- Closes the top of a small gear room in a robot's wrist.
- Neighbour: a cast aluminium tower, 46 mm across, with a 30 mm bore. Datum: the tower's flat top. The gears begin more than 20 mm below it.
- New grease goes in here, through a thread for a standard M8 plug, 8 mm long, while old grease leaves lower down.
- The cap must come off for work on the gears, though nothing round it offers a grip.
- The wrist turns to any attitude, so grease may lie against the cap. Outside there is spatter and dust (IP54).
- It sits close to the work, so it should stand up as little as possible.
- One for each robot, 400 a year.

Screw heads would stand up higher, so the cap is a press fit. Its plug is 30.05 mm across and 6 mm long, with 0.05 mm of interference in the 30 mm bore and a chamfer to start it straight. Cap and tower are both aluminium, so the fit stays the same as the wrist warms up.

A rim, 36 mm across and 2 mm thick, stops the cap on the tower's top and is all that shows.

The M8 thread runs right through the 8 mm of metal. It takes the grease plug in service. With the plug out, a puller screws into the same thread and draws the cap, so no other grip is needed.

The cap is turned from 6061 bar, parted off and faced, then tapped in a jig and painted with the wrist.

The model, in FreeCAD:

```python
"""Tower cap."""

import FreeCAD as App
import Part
from FreeCAD import Vector

LEAD_IN = 0.5  # chamfer at the mouth of a seat and the end of a spigot

GREASE_PLUG = 8
PRESS = 0.05
TOWER_BORE = 30
TOWER_CAP = (36, 2, 6)  # rim, its thickness, length of the plug

rim_radius = TOWER_CAP[0] / 2
plug_radius = (TOWER_BORE + PRESS) / 2
top, bottom = TOWER_CAP[1], -TOWER_CAP[2]

TOWER_CAP_SECTION = [
    Vector(0, 0, bottom),
    Vector(plug_radius - LEAD_IN, 0, bottom),
    Vector(plug_radius, 0, bottom + LEAD_IN),
    Vector(plug_radius, 0, 0),
    Vector(rim_radius, 0, 0),
    Vector(rim_radius, 0, top - LEAD_IN),
    Vector(rim_radius - LEAD_IN, 0, top),
    Vector(0, 0, top),
    Vector(0, 0, bottom),
]

cap = Part.Face(Part.makePolygon(TOWER_CAP_SECTION)).revolve(Vector(0, 0, 0), Vector(0, 0, 1), 360)

# the mitre gears' inlet, and the thread for a puller, at its major diameter
CAP_PLUG = Part.makeCylinder(GREASE_PLUG / 2, top - bottom, Vector(0, 0, bottom))
cap = cap.cut(CAP_PLUG)

result = cap
Part.show(result)
```
